- Job: stop the two plates at a drone's arm tip from bowing when their screws are tightened.
- The plates are 4 mm phenolic laminate. Shoulders on the arm's trusses set their facing sides 10.00 mm apart, within 0.05. The plates must always close on those shoulders first.
- An M3 screw runs through, square to the plates, and pulls with about 1 kN. Its hole is 3.4 mm in the lower plate and 4.3 mm in the upper one, where a press nut sits.
- At the rear arms, a printed antenna holder with 6.3 mm bores slips over some of them.
- Outdoors, -10 to 40 °C, with constant motor vibration.
- 3,600 a year.

The length decides whether the joint works. At 9.85 mm, held to 0.05, the spacer is 0.15 mm shorter than the shoulders. With both parts at the bad end of their limits, 0.05 mm is still left, so the trusses are gripped every time. After that the spacer stops the plates from bending further.

The outside is 6 mm, which slides into the holder's 6.3 mm bore. The 3.3 mm bore clears the M3 screw. A 0.1 mm chamfer takes off the outer edges and leaves a 5.8 mm end face. Over the upper plate's 4.3 mm hole that face bears on 12 mm², so even the full 1 kN presses with 84 MPa, which the laminate takes flatwise.

It is turned from 7075 bar, tumbled and anodised. A round sleeve needs one chucking, and both ends come out square to the bore.

The model, in build123d:

```python
"""Corner spacer."""

from build123d import *

SPACER_D, SPACER_BORE, SPACER_EDGE = 6, 3.3, 0.1
CLAMP_DRAW = 0.15
CORNER_GAP = 10
CORNER_SPACER_H = CORNER_GAP - CLAMP_DRAW
ON_FLOOR = (Align.CENTER, Align.CENTER, Align.MIN)
outside = SPACER_D
bore = SPACER_BORE
length = CORNER_SPACER_H
edge = SPACER_EDGE

with BuildPart() as part:
    Cylinder(outside / 2, length, align=ON_FLOOR)
    if edge:
        chamfer(part.edges().filter_by(GeomType.CIRCLE), edge)
    Cylinder(bore / 2, length, align=ON_FLOOR, mode=Mode.SUBTRACT)

result = part.part
```
